- Two of these join two servos end to end and so form the neck of a small robot, one on the horn side of the cases and one on their back.
- Datum: midway between the servos' axes, which are 50 mm apart; u across the neck, v along it.
- Each case is 20 mm wide, and its end is 0.5 mm from the datum.
- Case holes for 2 mm tapping screws at u = ±8, v = ±2.5.
- Load: up to 0.6 N m in the plane of the plates, shared by the two.
- Indoors, with knocks from falls.
- 40,000 a year.

The holes of the two cases are only 5 mm apart along the neck, so a small flat plate spans them. It is 20.6 × 11 mm, which covers the width of the cases, and one shape fits both faces.

The screws decide more than the section does. With two plates and holes 16 mm apart, 0.6 N m puts 0.6 / (2 × 0.016) = 19 N on each screw. Across a row of holes the plate sees about 300 × 10.3 / 864 = 3.6 N/mm², far below what PA6-GF30 carries.

A thickness of 2 mm leaves 4 mm of a 6 mm screw in the case. The plate comes from a plain two-plate mould, parted at its back. Corners of 2.2 mm and a 0.3 mm round on the outer edge keep it smooth to the hand.

CAD program (CadQuery, mm):

```python
"""Neck plate."""

import cadquery as cq

CLEAR = 2.3
FAR_HOLE = 22.5
HOLE_SIDE = 8
NECK_L = 50
NECK_PLATE = (20, 11, 2)
NECK_PLATE_HOLES = [(side * HOLE_SIDE, end * (NECK_L / 2 - FAR_HOLE)) for side in (1, -1) for end in (1, -1)]

length, width, thickness = NECK_PLATE
plate = (
    cq.Workplane("XY")
    .box(length + 2 * 0.3, width, thickness, centered=(True, True, False))
    .edges("|Z")
    .fillet(2.2)
    .faces(">Z")
    .edges()
    .fillet(0.3)
    .faces(">Z")
    .workplane(origin=(0, 0, 0))
    .pushPoints(NECK_PLATE_HOLES)
    .hole(CLEAR)
)

result = plate
```
